A servo swings a flag arm through 90° by way of this part, which also turns a second gear the opposite way at 1:1. The second axis is 11 mm away.

Distances run along the axis from the servo's case, in mm.
- Servo horn: 2.9 to 6.2, round 5.8 with two flats 5 apart. An M2 screw, tightened from the far end, holds it.
- Free room: 2.5 to 13.6. Up to 9.8, walls stand 7 above and below the axis, and 5.3 from it on the side away from the second axis. The arm swings from upright to level on that side, where from 9.8 on a shoulder, which begins 5.3 out from the axis, lies 3.6 below it. Toward the second axis, 3.4 from this one, a ridge comes down to 6 above it; the ridge ends at 13.3.
- Bearing: bore 6.9, from 13.6 to 17.3.
- Arm: flat steel, 12.5 to 13.3, with an eye of 10.4 outside and 6.7 inside and a shank 4 wide. It is bonded on and must not twist.

The servo stalls at 0.18 N m. The flags are light but get rammed. It runs dry, indoors. We need 200 a year.

Gear, journal and arm seat in one small piece suit powder printing in PA12. It needs no supports under the teeth and runs dry.

An 11 mm centre distance at 1:1 gives module 1 with 11 teeth. A pressure angle of 25° nearly avoids undercut at that count. A full gear, 6.5 mm in radius, would hit the wall 5.3 mm away. A quarter turn needs only part of the circle, so there are five teeth, 6.6 mm wide. Stall puts 180 / 5.5 = 33 N on them. At the tip of a single tooth that means about 36 MPa at the root, which PA12 bears, without much to spare.

A pocket with two flats takes the horn, with 0.15 mm of play all round. Glue must fill it, or the sector rocks on the horn by 6.5° either way. A 1.2 mm web lies under the screw's head, which goes in through a 4.4 mm bore in the journal. The journal is 6.5 mm across and runs with 0.4 mm of play.

The arm's eye lies on a flange of the same 10.4 mm. Two ribs, 4.2 mm apart, key its shank, so the bond does not carry the torque alone.

CAD program (build123d, mm):

```python
"""Drive sector. Its axis is y. The servo's case ends at y = -8.8, so the brief's distances are y + 8.8; the second axis lies at x = -11."""

from math import acos, cos, degrees, radians, sin, tan
from build123d import *

SIDES = (1, -1)  # left, right
M2_CLEAR = 2.4
LEAD_IN = 0.3
BRACKET_FRONT_Y = 1
CHEEK_Y = 4.8
SERVO_Y = -8.8
HORN_D = 5.8
HORN_FLATS = 5
HORN_BASE = 2.9
HORN_TOP = 6.2
HORN_PLAY = 0.15
MODULE, TEETH, PRESSURE_ANGLE, ADDENDUM, DEDENDUM, BACKLASH, SECTOR = 1, 11, 25, 1, 1.25, 0.25, 5
END_PLAY = 0.3
HORN_WEB = 1.2
HORN_SCREW_ROOM = 4.4
SECTOR_FRONT_Y, TEETH_REAR_Y, NECK_Y, SECTOR_REAR_Y = SERVO_Y + HORN_BASE, 0.7, BRACKET_FRONT_Y + END_PLAY, CHEEK_Y - END_PLAY
NECK_W, NECK_TOP, RIB_Z, SOCKET_PLAY = 6.2, 8.3, 5.8, 0.1  # from the pivot; two ribs on the neck key the arm
JOURNAL_D, JOURNAL_L, SPACER_D = 6.5, 3.3, 8
ARM_W = 4
ARM_T = 0.8
EYE_D = 10.4
ARM_Y = SECTOR_REAR_Y - ARM_T  # front face


def across(y):
    """A sketch plane square to y: its x and y are the part's x and z, and it faces the servo, toward -y."""
    return Plane.XZ.offset(-y)


def sector(first):
    """Involute teeth on the root circle; the first tooth points at that angle."""
    pitch_r, angle = MODULE * TEETH / 2, radians(PRESSURE_ANGLE)
    base_r, root_r, tip_r = pitch_r * cos(angle), pitch_r - DEDENDUM, pitch_r + ADDENDUM
    involute = lambda a: tan(a) - a
    half = lambda r: 90 / TEETH + degrees(involute(angle) - involute(acos(base_r / max(r, base_r))) - BACKLASH / 4 / pitch_r)
    point = lambda r, s: (r * cos(radians(half(r))), s * r * sin(radians(half(r))))
    with BuildSketch() as tooth:
        with BuildLine():
            Polyline(point(base_r, 1), point(root_r - 0.5, 1), point(root_r - 0.5, -1), point(base_r, -1))
            for s in SIDES:
                ThreePointArc(point(base_r, s), point(pitch_r + 0.1, s), point(tip_r, s))
            Line(point(tip_r, 1), point(tip_r, -1))
        make_face()
    with BuildSketch() as wheel:
        Circle(root_r)
        with PolarLocations(0, SECTOR, first, SECTOR * 360 / TEETH):
            add(tooth.sketch)
    return wheel.sketch


def sector_blank(first_tooth):
    """A sector with the flange and neck that its arm lies on. Its axis is y, and the neck points up."""
    with BuildPart() as blank:
        extrude(across(SECTOR_FRONT_Y) * sector(first_tooth), amount=TEETH_REAR_Y - SECTOR_FRONT_Y, dir=(0, 1, 0))
        with BuildSketch(across(SECTOR_REAR_Y)):
            Circle(JOURNAL_D / 2)
        extrude(amount=SECTOR_REAR_Y - TEETH_REAR_Y)
        with BuildSketch(across(NECK_Y)):
            Circle(SPACER_D / 2)
        extrude(amount=NECK_Y - TEETH_REAR_Y)
        with BuildSketch(across(ARM_Y)):
            Circle(EYE_D / 2)
            Rectangle(NECK_W, NECK_TOP, align=(Align.CENTER, Align.MIN))
        extrude(amount=ARM_Y - NECK_Y)
        with BuildSketch(across(ARM_Y)):  # the ribs
            with Locations((0, RIB_Z)):
                Rectangle(NECK_W, NECK_TOP - RIB_Z, align=(Align.CENTER, Align.MIN))
                Rectangle(ARM_W + 2 * SOCKET_PLAY, NECK_TOP, align=(Align.CENTER, Align.MIN), mode=Mode.SUBTRACT)
        extrude(amount=-ARM_T)
    return blank.part


def horn_plan(play):
    with BuildSketch() as plan:
        Circle(HORN_D / 2 + play)
        Rectangle(HORN_FLATS + 2 * play, 2 * HORN_D, mode=Mode.INTERSECT)
    return plan.sketch


floor, end = SERVO_Y + HORN_TOP, SECTOR_REAR_Y + JOURNAL_L
with BuildPart() as gear:
    with BuildSketch(across(SECTOR_REAR_Y)):
        Circle(JOURNAL_D / 2)
    extrude(amount=-JOURNAL_L)
    chamfer(gear.edges().group_by(Axis.Y)[-1], LEAD_IN)
    add(sector_blank(180 - 360 / TEETH))
    extrude(across(SECTOR_FRONT_Y) * horn_plan(HORN_PLAY), amount=floor - SECTOR_FRONT_Y, dir=(0, 1, 0), mode=Mode.SUBTRACT)
    extrude(across(SECTOR_FRONT_Y) * horn_plan(HORN_PLAY + LEAD_IN), amount=2 * LEAD_IN, dir=(0, 1, 0), taper=45, mode=Mode.SUBTRACT)  # its lead-in
    with Locations(Location((0, end, 0), (-90, 0, 0))):
        CounterBoreHole(M2_CLEAR / 2, HORN_SCREW_ROOM / 2, end - floor - HORN_WEB)

result = gear.part
```
